A 230 V magnet coil of 8,000 turns of 0.071 mm enamelled wire needs a former; at about 132 turns per mm² it fills some 61 mm² of section on each side. Measured from the former's middle, the magnet's yoke bears on its front end at 12.6 mm and a case seat on its rear end at 12.6 mm, so the core, thrown forward at each closing, lands back on it. A steel leg of 12 x 7.8 mm fills the bore from the front, and a moving one of the same section slides in from the rear. The outer legs' inner faces stand 10.4 mm above and below the middle, the case walls 8 mm to each side. The winding's ends and two leads are soldered on two brass pins, 1.1 mm in diameter and 6.5 mm long, beside the 7.8 mm thick yoke. 300,000 are made each year.

Soldering heat, a warm coil and repeated blows point to glass-filled PBT with a V0 rating. It also holds its size in damp, which matters because a steel leg slides in the bore.

The bore is 12.6 x 8.4 mm at the ends and tapers by 0.5 degrees to the middle, where about 0.2 mm of clearance is left on each side. Two mould cores meet there. The tube wall is 0.8 to 0.9 mm; every tenth more would cost winding room.

The flanges are 1 mm thick, which leaves 23.2 mm between them. The wire needs 61 / 23.2 = 2.6 mm of height, and the flanges give 2.9 mm towards the case walls, enough for tape as well.

Two sockets of 3 mm diameter on the front flange are moulded round the first 2.5 mm of the pins, so a pulled lead doesn't strain the fine wire. Two 1 mm slits let the wire's ends out to them.

The part in CadQuery (millimetres):

```python
"""Bobbin. About its middle."""

import cadquery as cq

DRAFT = 0.5
PLAY = 0.2  # running clearance of moulded pieces
SNUG = 0.1  # round what only lies in the case
RIB = 1
INNER = 8
STACK = 7.8
LEG = 6
OUTER_LEG = 10.4
BOBBIN_L = 25.2
BOBBIN_WALL = 0.9
FLANGE_T = 1
FLANGE_Y = OUTER_LEG - PLAY
TUBE_H, TUBE_W = (2 * (half + PLAY + BOBBIN_WALL) for half in (LEG, STACK / 2))
COIL_PIN_D = 1.1
COIL_PIN_Y = 8.5
COIL_PIN_Z = 6.3
SOCKET_D = 3
SOCKET_L = 2.5
SLIT_Y = 5.5

flange = (
    cq.Workplane("XY", origin=((BOBBIN_L - FLANGE_T) / 2, 0, 0))
    .rect(FLANGE_T, 2 * FLANGE_Y)
    .extrude(INNER - SNUG, both=True, taper=DRAFT)
)
tube = (
    cq.Workplane("YZ")
    .rect(TUBE_H, TUBE_W)
    .extrude((BOBBIN_L - FLANGE_T) / 2)
    .edges("|X")
    .fillet(BOBBIN_WALL)
)
bore = (
    cq.Workplane("YZ", origin=(BOBBIN_L / 2, 0, 0))
    .rect(2 * (LEG + PLAY + SNUG), STACK + 2 * (PLAY + SNUG))
    .extrude(-BOBBIN_L / 2, taper=DRAFT)
)
bobbin = flange.union(tube).cut(bore).mirror("YZ", union=True)

# Sockets moulded round the coil pins, and slits that lead the wire's ends out past the turns
front = cq.Workplane("YZ", origin=(BOBBIN_L / 2 + SOCKET_L, 0, 0)).pushPoints(
    [(COIL_PIN_Y, COIL_PIN_Z), (-COIL_PIN_Y, COIL_PIN_Z)]
)
sockets = front.circle(SOCKET_D / 2).extrude(-(SOCKET_L + FLANGE_T / 2), combine=False)
pins = front.circle(COIL_PIN_D / 2).extrude(-SOCKET_L, combine=False)
slits = (
    cq.Workplane("XY", origin=((BOBBIN_L - FLANGE_T) / 2, 0, TUBE_W / 2))
    .pushPoints([(0, SLIT_Y), (0, -SLIT_Y)])
    .rect(FLANGE_T, RIB)
    .extrude(INNER - TUBE_W / 2)
)

result = bobbin.union(sockets).cut(pins).cut(slits)
```
